- Braces a tall, shallow instrument cabinet from behind, against people who push the screen on its top.
- Datum: where the cabinet's back meets the top of two deck rails; y runs to the rear.
- Rails: 40 mm wide, at x = ±175, slotted for M6 nuts that slide to any y. Nothing to fix to between them.
- Cabinet back: M6 threads at x = ±140, 35 mm up.
- The rails are free as far as y = 840.
- Load: at worst 2.4 kN to the rear, shared by the two upper points. The cabinet is bolted down by itself, so the brace's heel can't lift.
- Seen and touched by users; outdoors.
- 200 a year.

One folded angle does the job: an upright on the cabinet and a sole on the rails. At the heel the load bends it with 2.4 kN x 33 mm = 79 N m. Across 392 mm of width, 4 mm plate has 1,045 mm³, which gives 76 MPa on average, and more beside the two upper points. There each half of the load, 39.6 N m, spreads at 45° from a 10 mm screw head to about 76 mm of width, or 203 mm³, which gives 195 MPa. 5052 yields at about 190, so at worst the plate's skin just yields beside these points. A flat plate folds only at 1.5 times the moment that starts this, so it holds, with a factor of 1.46. 5052 takes the bend at 5 mm inside radius.

The full width is needed only near the heel. Behind 60 mm the sole splits into two legs over the rails, since there is nothing to hold between them. Each leg has two holes, 102 and 257 mm back, and ends at 280.

The upright is 52 mm high, enough to surround its 7 mm holes. The legs' corners are rounded to 8 mm and the cut edges broken, because hands reach them. So are the upright's two upper corners: left square, they would stand out from the cabinet's back with their 4 mm edges as cut, where a hand can catch them.

The part in build123d (millimetres):

```python
"""Cabinet foot. Lies on the rails, its upright against y = 0."""

import math
from build123d import *

SKIN = 1.5  # panels
EDGE_BREAK = 0.3
DECK_Z = 500
FRAME_X = 175
RAIL_H = 25
RAIL_TOP = DECK_Z + RAIL_H
DECK_PLATE_W = 392
CABINET_BACK = -542
FOOT_END, FOOT_T, FOOT_H, FOOT_SCREW_Y, FOOT_SCREW_X, FOOT_SCREW_Z = -262, 4, 52, (-440, -285), 140, 560
CLEAR = {3: 3.4, 4: 4.5, 5: 5.5, 6: 6.6, 8: 9, 10: 11, 12: 13, 16: 17}  # clearance holes
SIDES = (-1, 1)


def polar(radius, angle):
    return radius * math.cos(math.radians(angle)), radius * math.sin(math.radians(angle))


def mirrored(half):
    """An outline from its right half."""
    return [*half, *[(-x, y) for x, y in reversed(half)]]


def drill(plane, spots, diameter, depth):
    """Holes that go depth down from the plane."""
    add([Solid.make_cylinder(diameter / 2, depth, Plane(plane.from_local_coords(spot), plane.x_dir, -plane.z_dir)) for spot in spots], mode=Mode.SUBTRACT)


def pierce(plane, spots, diameter, t):
    """Holes through a sheet that lies on the plane."""
    drill(plane.offset(t), spots, diameter, t)


def panel(plane, outline, t, radius=0):
    """A flat of sheet on the plane."""
    face = Face(Wire.make_polygon([(x, y, 0) for x, y in outline]))
    face = face.fillet_2d(radius, face.vertices()) if radius else face
    extrude(plane * face, amount=t, dir=plane.z_dir)


def oblong(x0, y0, x1, y1):
    return [(x0, y0), (x1, y0), (x1, y1), (x0, y1)]


def setback(angle, t, r=None):
    """From the sharp outside corner back to where the bend begins."""
    return ((r or t) + t) * math.tan(math.radians(abs(angle)) / 2)


def bend(plane, middle, heading, width, angle, t, r=None):
    """Bends the sheet on from an edge that looks along heading, up if angle is positive. Gives the plane of the next flat, with y pointing on."""
    r = r or t
    out = plane.x_dir * polar(1, heading)[0] + plane.y_dir * polar(1, heading)[1]
    start = Plane(plane.from_local_coords(middle), out.cross(plane.z_dir), plane.z_dir)
    axis = Axis(start.from_local_coords((0, 0, t + r if angle > 0 else -r)), start.x_dir * math.copysign(1, angle))
    section = Face(Wire.make_polygon([start.from_local_coords((x, 0, z)) for x, z in oblong(-width / 2, 0, width / 2, t)]))
    add(Solid.revolve(section, abs(angle), axis))
    turned = lambda v: v.rotate(Axis((0, 0, 0), axis.direction), abs(angle))
    return Plane(axis.position + turned(start.origin - axis.position), start.x_dir, turned(start.z_dir))


def flange(plane, middle, heading, width, angle, length, t, r=None):
    """A bend and a square flat of that length after it."""
    flat = bend(plane, middle, heading, width, angle, t, r)
    panel(flat, oblong(-width / 2, 0, width / 2, length), t)
    return flat


def spots_on(plane, points):
    """Where points of the piece fall on a flat."""
    return [tuple(plane.to_local_coords(Vector(p)))[:2] for p in points]


def break_edges(sheet, t):
    """Bevels a sheet's outline and windows on both sides. Holes, bend reliefs and the ends of tight bends stay as cut."""
    beside, bevels = {}, []
    for face in sheet.faces():
        for edge in face.edges():
            beside.setdefault(edge, []).append(face)
    for edge, faces in beside.items():
        start = edge @ 0
        a, b = (face.normal_at(start) for face in (faces[0], faces[-1]))
        if abs(a.dot(b)) < 0.01 and abs(edge.length - t) > 0.001 and edge.length > 2 * SKIN and not edge.is_closed:
            bevels.append(Solid.sweep(Face(Wire.make_polygon([start, start - a * EDGE_BREAK, start - b * EDGE_BREAK])), Wire([edge])))
    add(bevels, mode=Mode.SUBTRACT)


brushed = True

back, length = setback(90, FOOT_T, 5), FOOT_END - CABINET_BACK
with BuildPart() as part:
    with BuildSketch() as outline:
        Polygon(*mirrored([(DECK_PLATE_W / 2, back), (DECK_PLATE_W / 2, length), (FRAME_X - 22, length), (FRAME_X - 45, 60)]), align=None)
        fillet(outline.vertices().filter_by_position(Axis.Y, 50, length + 1), 8)
    extrude(amount=FOOT_T)
    upright = flange(Plane.XY, (0, back), -90, DECK_PLATE_W, 90, FOOT_H - back, FOOT_T, 5)
    fillet(part.edges().filter_by(Axis.Y).group_by(Axis.Z)[-1], 8)  # the upright's upper corners, which hands reach
    pierce(upright, spots_on(upright, [(side * FOOT_SCREW_X, 0, FOOT_SCREW_Z - RAIL_TOP) for side in SIDES]), CLEAR[6] + 0.4, FOOT_T)
    pierce(Plane.XY, [(side * FRAME_X, y - CABINET_BACK) for side in SIDES for y in FOOT_SCREW_Y], CLEAR[6], FOOT_T)
    if brushed:
        break_edges(part.part, FOOT_T)

result = part.part
```
